- Covers the wheel nut on each wheel of a model loader. On one wheel it also carries the magnets of a travel sensor; all wheels take the same cap.
- Datum: wheel axis and the rim's outer face, in mm.
- The rim has twelve M1.6 threads on a 31.5 circle, inside a recess 44 across.
- The axle's end stands 4.3 proud of the face; the nut is 7 across flats.
- Twelve disc magnets, 4 across and 2 thick, must sit on a circle that passes under the sensor, 15 to 16 from the axis. They must not be able to fly out.
- The sensor's face stands 7.1 off the rim's face and wants about 5 to the magnets. It is a Hall latch, which switches only when the pole before it changes.
- Mud, stones, kerb knocks.
- 20 a year.

Magnets and bolts want the same circle, so they alternate on it: twelve 1.8 mm bolt holes and, midway between them, twelve pockets 4.1 mm across and 2.1 mm deep. The pockets open towards the rim, which shuts the magnets in once the cap is bolted on.

Aluminium lets the field through the 0.9 mm left over each magnet. The magnets' outer faces lie 5 mm from the sensor. They go in with north and south outward by turns, as the latch needs; twelve is even, so the turns close round the circle.

The cap is turned, then drilled and pocketed on the mill, tumbled and painted. The face towards the rim and its pockets are masked: a coat of 0.05 mm would take up all the play round the magnets. Its flange is 37 mm across and 3 mm thick. The middle rises to 6.3 mm, below the sensor, and is hollowed 16 mm wide and 4.8 mm deep, which clears the axle's end by 0.5 mm. A shallow cross, one cutter wide, decorates the front.

The part in CadQuery (millimetres):

```python
"""Hub cap. z runs outward along the wheel's axis; the rim's outer face lies at z = 75.5, not at 0."""

import cadquery as cq

RIM_FACE = 75.5
CAP_FLANGE = 3
HUB_BOLTS = 12
HUB_BOLT_R = 15.75
WHEEL_MAGNET = (4, 2)

CAP_TOP, MAGNET_POCKET = RIM_FACE + 6.3, WHEEL_MAGNET[0] + 0.1


def plan(z):
    """A workplane in (x, y) at height z."""
    return cq.Workplane("XY", origin=(0, 0, z))


flange = plan(RIM_FACE).circle(18.5).extrude(CAP_FLANGE).faces(">Z").edges().fillet(0.8)
crown = plan(RIM_FACE).circle(13).extrude(CAP_TOP - RIM_FACE).faces(">Z").edges().fillet(1.2)
bore = plan(RIM_FACE).circle(8).extrude(CAP_TOP - 1.5 - RIM_FACE)

bolts = (
    plan(RIM_FACE)
    .polarArray(HUB_BOLT_R, 0, 360, HUB_BOLTS)
    .circle(1.8 / 2)
    .extrude(CAP_FLANGE)
)
# the rim shuts the encoder's magnets in
magnets = (
    plan(RIM_FACE)
    .polarArray(HUB_BOLT_R, 180 / HUB_BOLTS, 360, HUB_BOLTS)
    .circle(MAGNET_POCKET / 2)
    .extrude(WHEEL_MAGNET[1] + 0.1)
)
# cross as wide as the cutter
slot = plan(CAP_TOP - 0.3).slot2D(23, 1.1).extrude(0.3)
cross = slot.union(plan(CAP_TOP - 0.3).slot2D(23, 1.1, 90).extrude(0.3))

result = flange.union(crown).cut(bore).cut(bolts).cut(magnets).cut(cross)
```
